The upper arm of a palletizing robot is a straight hollow link between two turned end sleeves. Design the piece between the sleeves; 120 a year.

- The sleeves' shoulders face each other 650 mm apart. From each, a spigot 113.0 mm across and 100 mm long enters the piece.
- The sleeves are bonded in, with a glue line of about 0.1 mm all round, and clocked by two opposite 6 mm pins, 17 mm from each shoulder. All four pins lie in one plane through the piece's axis.
- It bends under up to 1,000 N m and should give less than 1.5 mm over its length.
- A 9 mm cable runs through it. Hose holders are strapped round the outside, which may be 130 mm across at most.
- The link's weight loads the shoulder motor, so it should be light.
- Indoors, dry.

Light and stiff in every direction means a round aluminium tube. I choose drawn 6061-T6, 122 mm across with a 5 mm wall, cut to 650 mm.

A drawn bore strays too much for a glue line of 0.1 mm. Both ends are therefore bored to 113.2 mm, 102 mm deep, with a short taper back to the drawn 112 mm. A 1 mm chamfer keeps the spigot from scraping the glue off as it enters.

The bored ends are the weakest section, with 4.4 mm of wall: 1,000,000 / 46,100 mm³ = 22 MPa. Under the same moment all along, the tube bends by 10⁶ × 650² / (2 × 69,000 × 3.15 × 10⁶) = 1.0 mm. Stiffness, not strength, sets the size.

Four 6 mm pin holes are reamed through the wall, two at each end, and the outside is painted.

The part in OpenSCAD (millimetres):

```openscad
// Upper arm tube. z runs along it from the shoulder joint's axis, so the sleeves' shoulders lie at z = 168 and 818.

$fn = 192;
eps = 0.01;

LEAD_IN = 0.5;
UPPER_ARM = 950;

// Where an end sleeve is bolted to a joint's housing. The tube's end lies reach + thick from the joint's axis.
UPPER_FOOT_REACH = 156;  // from the joint's axis to the sleeve's seat
UPPER_HEAD_REACH = 120;
FLANGE_THICK = 12;

TUBE_DIAMETER = 122;
TUBE_WALL = 5;
TUBE_SLEEVE = 100;
TUBE_SEAT = 1.2;
TUBE_PIN = 6;
TUBE_PINS_AT = 17;

low = UPPER_FOOT_REACH + FLANGE_THICK;
high = UPPER_ARM - UPPER_HEAD_REACH - FLANGE_THICK;
bore = TUBE_DIAMETER - 2 * TUBE_WALL;
seat = bore + TUBE_SEAT;
deep = TUBE_SLEEVE + 2;

module tube() {
    lead = 2 * LEAD_IN;
    rotate_extrude()
        polygon([
            [seat / 2 + lead, low],
            [TUBE_DIAMETER / 2, low],
            [TUBE_DIAMETER / 2, high],
            [seat / 2 + lead, high],
            [seat / 2, high - lead],
            [seat / 2, high - deep],
            [bore / 2, high - deep - 2],
            [bore / 2, low + deep + 2],
            [seat / 2, low + deep],
            [seat / 2, low + lead]
        ]);
}

// A pair of opposite pin holes, drilled straight across the tube.
module tube_pins(z) {
    translate([0, 0, z])
        rotate([0, 90, 0])
            cylinder(d = TUBE_PIN, h = TUBE_DIAMETER + 2 * eps, center = true);
}

difference() {
    tube();
    for (z = [low + TUBE_PINS_AT, high - TUBE_PINS_AT])
        tube_pins(z);
}
```
